The first stage of a small planetary reducer needs a carrier for its planets.

Requirements:

- Carry three planets, each with an 8 mm face, on hardened 5 mm pins with needle cages. They sit 120 degrees apart on a 10.5 mm radius.
- Drive a floating sun gear on the axis: 18 teeth, module 0.5, 25 degrees, 10 mm tip. Its end reaches 5.8 mm behind the next carrier's rear face.
- Fit between that rear face and the planets, which start 6.65 mm behind it. A 0.5 mm shim goes on each side. A bronze thrust plate 15.1 mm behind that face keeps the planets on their pins.
- Turn freely inside a ring gear with a 35.1 mm bore. No bearing holds this part; it floats.
- Transmit 9.6 N m, 13.3 N m at peak, both ways, at up to 857 rpm in grease.

The yearly need is 300.

Each planet pushes its pin with 13.3 / (3 × 0.0105) = 422 N at peak. Acting 4.55 mm from the carrier's face, that bends a 5 mm pin to about 157 MPa, which hardened pins bear easily. One plate is therefore enough, and the planets simply slide on from the rear.

The plate is 5.5 mm thick and fills the room with 0.15 mm of play. At 32 mm across it clears the ring gear by 1.5 mm and leaves 3 mm of metal outside each pin hole. Those holes are 4.97 mm, so the pins press in.

The bore is broached with 18 spline gaps that fit the sun's own teeth. Over 5.2 mm of engagement the working torque presses them with about 24 MPa.

It is turned from 42CrMo4, tough enough for the press fits and spline without hardening afterwards.

CAD program (CadQuery, mm):

```python
"""First carrier. z runs rearward from its front face, which lies 0.6 mm behind the next carrier's rear face."""

import math
import cadquery as cq


def polar(radius, *angles):
    return [(radius * math.cos(math.radians(a)), radius * math.sin(math.radians(a))) for a in angles]


LEAD = 0.3  # lead-in at holes, seats and spigots
PRESSURE_ANGLE = 25  # all teeth
PLANET_NEEDLES = (5, 8, 8)
NARROW_TEETH = (0.5, 30, 0, 0.04)
SECOND_SUN_TEETH = (0.5, 18, 0, 0.04)
RING_TEETH = (0.5, 72, 0, -0.04)
SPLINE_BORE, SPLINE_ROOT = 8.1, 10.15  # the second sun's own teeth are its spline
NARROW_CIRCLE = NARROW_TEETH[0] * (RING_TEETH[1] - NARROW_TEETH[1]) / 2
PLANET_ANGLES = (0, 120, 240)
NARROW_PINS = polar(NARROW_CIRCLE, *PLANET_ANGLES)
PIN_D = PLANET_NEEDLES[0]
PIN_HOLE = PIN_D - 0.03  # the pins are pressed in from the rear, until they lie flush with the front face on the anvil
FIRST_CARRIER_D, FIRST_CARRIER_THICK = 32, 5.5


def flank(teeth, inner, outer, count):
    """Points (radius, angle from the tooth's middle) on an involute flank."""
    module, number, shift, backlash = teeth
    pressure = math.radians(PRESSURE_ANGLE)
    base = module * number / 2 * math.cos(pressure)
    half = (math.pi / 2 + 2 * shift * math.tan(pressure) - backlash / module) / number + math.tan(pressure) - pressure
    inner = max(inner, base)
    radii = [inner + (outer - inner) * (k / (count - 1)) ** 1.5 for k in range(count)]
    return [(r, math.degrees(half - math.tan(math.acos(base / r)) + math.acos(base / r))) for r in radii]


def broach_outline(teeth, bore, root, count):
    """Corners of the broach for inner teeth; a gap lies on +x."""
    side = flank(teeth, bore / 2 - 0.05, root / 2, count)
    tooth = [(r, -a) for r, a in side] + side[::-1]
    return [polar(r, a + k * 360 / teeth[1])[0] for k in range(teeth[1]) for r, a in tooth]


SPLINE_BROACH = broach_outline((*SECOND_SUN_TEETH[:3], -0.02), SPLINE_BORE, SPLINE_ROOT, 4)

broach = cq.Workplane("XY").polyline(SPLINE_BROACH).close().extrude(FIRST_CARRIER_THICK)

result = (
    cq.Workplane("XY")
    .circle(FIRST_CARRIER_D / 2)
    .extrude(FIRST_CARRIER_THICK)
    .edges("%CIRCLE")
    .chamfer(LEAD)
    .cut(broach)
    .faces(">Z")
    .workplane(origin=(0, 0, 0))
    .pushPoints(NARROW_PINS)
    .cskHole(PIN_HOLE, PIN_HOLE + 2 * LEAD, 90)
)
```
